This is one long side of a frame that bolts to a conveyor and guides a sliding bearing housing. Lengths run from the frame's open end, and heights from the side's inner face, which looks towards the housing.

- Conveyor: three M12 bolts, 22, 241 and 460 mm along, 29.5 mm up from the inner face.
- Guide rail: 15 mm wide, on the inner face, centred 30 mm out from the conveyor, from 62 to 457 mm along. It is fixed for good and needs free room along both sides.
- A 12 mm end plate closes the frame at 508 mm.
- A 6 mm cross member meets the inner face against the conveyor, from 0 to 50 mm.
- Load: half of a 5 kN belt pull, 2.5 kN lengthwise, entering at the end plate 30 mm out from the conveyor; 1 kN of pulley weight on the rail.
- Room: 63 mm up from the inner face.
- Outdoors.
- 3,000 a year.

The side needs one face against the conveyor and another square to it for the rail. A rolled angle gives both without bending or welding, so I saw 508 mm of 50 x 50 x 6 in S235, which also welds well.

The standing leg is 50 mm deep. With the rail centred at 30 mm, 12.5 mm is left beyond it for a weld bead.

The bolted leg takes three 15 mm holes, a loose fit on M12 that forgives site drilling. At 29.5 mm up they clear the 7 mm root radius by 9 mm, so bolt heads sit flat, and leave 13 mm to the edge.

Strength does not set the section. Through a bolt hole the direct stress is 2,500/(564 − 90) = 5 N/mm²; bending adds to it, but S235 has plenty in hand. The outer corner at the open end is cropped by 10 mm.

The part in FreeCAD (millimetres):

```python
"""Upper angle. The heel runs along x; the bolted leg lies along y."""

import FreeCAD as App
import Part
from FreeCAD import Vector

FRAME_L, FRAME_H = 520, 233
LEG, LEG_T, ROOT_R, TOE_R = 50, 6, 7, 3.5  # rolled angle EN 10056 L 50 x 50 x 6
CROP = 10
BOLT_D, BOLT_X, BOLT_PITCH, BOLT_ROWS, BOLTS = 15, 22, 219, 192, 3  # clearance for M12
END_T = 12
ANGLE_L = FRAME_L - END_T
GAP = FRAME_H - 2 * LEG
BOLT_GAUGE = (BOLT_ROWS - GAP) / 2


def long_edge(shape, y, z):
    middle = Vector(ANGLE_L / 2, y, z)
    return [e for e in shape.Edges if e.CenterOfMass.distanceToPoint(middle) < 0.01][0]


section = Part.makePolygon([
    Vector(0, 0, 0),
    Vector(0, LEG, 0),
    Vector(0, LEG, LEG_T),
    Vector(0, LEG_T, LEG_T),
    Vector(0, LEG_T, LEG),
    Vector(0, 0, LEG),
    Vector(0, 0, 0),
])
angle = Part.Face(section).extrude(Vector(ANGLE_L, 0, 0))
angle = angle.makeFillet(TOE_R, [long_edge(angle, LEG, LEG_T), long_edge(angle, LEG_T, LEG)])
angle = angle.makeFillet(ROOT_R, [long_edge(angle, LEG_T, LEG_T)])

crop = Part.makePolygon([
    Vector(0, LEG, 0),
    Vector(0, LEG - CROP, 0),
    Vector(CROP, LEG, 0),
    Vector(0, LEG, 0),
])
angle = angle.cut(Part.Face(crop).extrude(Vector(0, 0, LEG)))
for i in range(BOLTS):
    angle = angle.cut(Part.makeCylinder(BOLT_D / 2, LEG, Vector(BOLT_X + i * BOLT_PITCH, BOLT_GAUGE, 0)))

result = angle
Part.show(result)
```
